In a double bellows pump, a 13.9 mm PCTFE shaft slides through the body and links both bellows; design the piece that guides it at each side and keeps the liquid of one bellows from the other at up to 7 bar. Take the recess floor in the body as datum. Below it is an M20 x 1.5 thread 10 mm deep, with an 18.5 mm hole to 12.4 mm. An 11 mm liquid port opens in the floor, 19 mm sideways and 4 mm below the axis, and 18 mm pockets lie 25.5 mm above and below the axis; liquid must go from port to pockets. Above the floor, the folds leave a 56 mm bore. The bellows' 24 mm boss comes down to 4 mm and its head to 39 mm, with a 5 mm radius in the corner between them. Dead volume must be small for dry suction. The liquid is acid, without rubber; 600 a year.

One turned PTFE piece does three jobs here: bearing, seal and filler. The bearing is a 14 mm bore, 11.5 mm long, which gives the shaft 0.1 mm of play.

Beyond the thread a lip, about 0.8 mm thick, is bored 0.08 mm under the shaft. It points at the other bellows, whose pressure closes it on the shaft, and it stands free in the 18.5 mm hole.

Above the floor the body grows to 52 mm across and 36 mm long, 2 mm clear of the folds and 3 mm short of the head. It takes up about 50 mL that would otherwise hold air during priming. A 27 mm room inside clears the boss by 1.5 mm all round, and the radius at the boss's root by about 1 mm. In the foot, a ring channel 33 to 49 mm across and 6 mm deep joins the port to both pockets. Two pin holes in the outer end let a spanner turn it in.

The part in build123d (millimetres):

```python
"""Shaft bush."""

from math import radians, tan
from build123d import *

BUSH_THREAD = (20, 1.5)
SEAL_GRIP = 0.08  # interference of the lip on the shaft, on the diameter
SHAFT_BORE = 14
RUN_PLAY = 0.1
SHAFT_D = SHAFT_BORE - RUN_PLAY
BUSH_D, BUSH_L, BUSH_ROOM, BUSH_WEB, BUSH_SHANK = 52, 36, 27, 3, 8.5
LIP_D, LIP_L, LIP_LAND = 15.4, 3, 1.5
CHANNEL_DS, CHANNEL_DEPTH, BUSH_PINS = (33, 49), 6, 40
PIN_D = 3
PIN_DEPTH = 3
Z = Vector(0, 0, 1)


def turned(*points, mode=Mode.ADD):
    """Revolves an outline of (diameter, z) corners about z."""
    with BuildSketch(Plane.XZ) as outline:
        Polygon(*[(d / 2, z) for d, z in points], align=None)
    revolve(outline.sketch, Axis.Z, mode=mode)


def hole(at, way, d, depth, point=True):
    """A hole from its mouth inward, with a drill's point or a flat floor."""
    tip = d / 2 / tan(radians(59)) if point else 0
    plane = Plane(at, z_dir=way)
    with BuildSketch(Plane(at, x_dir=plane.x_dir, z_dir=-plane.y_dir)) as half:
        Polygon((0, 0), (d / 2, 0), (d / 2, depth), (0, depth + tip), align=None)
    revolve(half.sketch, Axis(at, way), mode=Mode.SUBTRACT)


def root(thread):
    """The diameter of an outside thread's relief."""
    return round(thread[0] - 1.5 * thread[1], 1)


def male(thread, tip, shoulder):
    """Corners of an outside thread, from its chamfered tip to the relief at its shoulder."""
    d, pitch = thread
    way = 1 if shoulder > tip else -1
    relief = shoulder - way * max(2, 1.5 * pitch)
    return [(root(thread), tip), (d, tip + way * (d - root(thread)) / 2), (d, relief), (root(thread), relief), (root(thread), shoulder)]


def on_circle(d, count, z):
    return [(p.position.X, p.position.Y, z) for p in PolarLocations(d / 2, count)]


def bush_bore():
    """From the outer end: room for the bellows' boss, the bearing, and the lip that hugs the shaft."""
    tip, tight = -BUSH_SHANK - LIP_L, SHAFT_D - SEAL_GRIP
    return [(BUSH_ROOM, BUSH_L), (BUSH_ROOM, BUSH_WEB), (SHAFT_BORE, BUSH_WEB), (SHAFT_BORE, -BUSH_SHANK), (tight, tip + LIP_LAND), (tight, tip)]


with BuildPart() as bush:
    # The lip faces the other bellows, whose pressure closes it on the shaft
    turned((LIP_D, -BUSH_SHANK - LIP_L), (LIP_D, -BUSH_SHANK), *male(BUSH_THREAD, -BUSH_SHANK, 0), (BUSH_D, 0), (BUSH_D, BUSH_L), *bush_bore())
    # All liquid passes this ring channel, so each stroke sweeps gas from the bellows' top and dregs from its bottom
    with BuildSketch():
        Circle(CHANNEL_DS[1] / 2)
        Circle(CHANNEL_DS[0] / 2, mode=Mode.SUBTRACT)
    extrude(amount=CHANNEL_DEPTH, mode=Mode.SUBTRACT)
    for at in on_circle(BUSH_PINS, 2, BUSH_L):
        hole(at, -Z, PIN_D, PIN_DEPTH)

result = bush.part
```
